- Keeps a sliding rack fully home against its stop, and lets go when the user pulls.
- Datum: the stop at the rack's rear end, and the deck's top face.
- Behind the stop, the deck has M3 threads on the rack's centreline, 32.5 and 41.5 mm back.
- The rack's top is 5 mm above the deck. Across it is a slot 28 mm wide, 7 mm front to back and 3 mm deep, centred 10 mm in front of the stop.
- Tall plates stand in the rack from 17.9 mm in front of the stop.
- The whole pull, friction included, should stay under 30 N.
- Wiped with 70% ethanol.
- Six racks per machine: 900 a year.

A single leaf can be both spring and latch. It is laser-cut from 0.6 mm stainless spring steel 301, 16 mm wide, and formed in four bends of 2.5 mm inside radius.

From its screwed foot the leaf rises 12 mm, reaches forward over the rack and dips into the slot. Its rear slope bears on the slot's rear edge, so the spring force also pushes the rack back against the stop. The front slope lifts the leaf when the rack comes in. The tip ends 17 mm in front of the stop, 0.9 mm short of the plates.

The leaf is formed 3 mm low, as preload. Bent almost as it sits, only 0.3 mm into the slot's rear edge, it would press with about 1 N, too little to keep a loaded rack home. So the bend at the top of the leg turns about 6° further, which lowers the dip by 3 mm, and the rack lifts it again. With a 29 mm arm and a 13.4 mm leg, the force is 193,000 × 0.288 × 3 / (29³/3 + 13.4 × 32²) = 8 N, rising to about 11 N as it leaves the slot. The stress is then near 400 MPa, which suits hard-rolled spring stock. The breakaway pull still has to be measured.

CAD program (FreeCAD, mm):

```python
"""Detent, drawn free: its dip is 3 mm lower than it sits in the slot, as preload."""

import math

import FreeCAD as App
import Part
from FreeCAD import Vector

CLEAR = {3: 3.4, 4: 4.5, 5: 5.5, 6: 6.6}
RIGHT = Vector(1, 0, 0)

DETENT_SCREWS = [(0, 37 - 9 / 2), (0, 37 + 9 / 2)]


def outline(x, *corners):
    """A face across x, with corners (y, z) or (y, z, radius), anticlockwise."""
    points = [Vector(x, c[0], c[1]) for c in corners]
    edges = []
    ends = []
    for k, c in enumerate(corners):
        p = points[k]
        if len(c) == 2:
            ends.append((p, p))
            continue
        r = c[2]
        a = (points[k - 1] - p).normalize()
        b = (points[(k + 1) % len(points)] - p).normalize()
        half = a.getAngle(b) / 2
        start = p + a * (r / math.tan(half))
        end = p + b * (r / math.tan(half))
        middle = p + (a + b).normalize() * (r / math.sin(half) - r)
        edges.append(Part.Arc(start, middle, end).toShape())
        ends.append((start, end))
    for (_, start), (end, _) in zip(ends, ends[1:] + ends[:1]):
        edges.append(Part.LineSegment(start, end).toShape())
    return Part.Face(Part.Wire(Part.sortEdges(edges)[0]))


def folded(fold, x0, x1):
    """Sheet from x0 to x1. fold: the corners (y, z) of one face, its thickness to the right of that face, and each bend's inside radius."""
    corners, thickness, radii = fold
    points = [Vector(0, y, z) for y, z in corners]
    ways = [(b - a).normalize() for a, b in zip(points, points[1:])]
    mitres = [(a + b) * (1 / (1 + a.dot(b))) for a, b in zip(ways[:1] + ways, ways + ways[-1:])]
    far = [(y + thickness * m.z, z - thickness * m.y) for (y, z), m in zip(corners, mitres)]
    near = list(corners)
    for k, r in enumerate(radii, 1):
        left = ways[k - 1].cross(ways[k]).x > 0
        near[k], far[k] = (*near[k], r + thickness * (not left)), (*far[k], r + thickness * left)
    return outline(x0, *far, *near[::-1]).extrude(RIGHT * (x1 - x0))


# The rack lifts the dip, the fifth corner, from -0.3 to about 2.7
DETENT_FOLD = ([(48, 0), (26, 0), (20, 12), (-1, 6.8), (-9, -0.3), (-17, 6.7)], 0.6, (2.5,) * 4)

p = folded(DETENT_FOLD, -8, 8)
for x, y in DETENT_SCREWS:
    p = p.cut(Part.makeCylinder(CLEAR[3] / 2, 2, Vector(x, y, -1)))

result = p
Part.show(result)
```
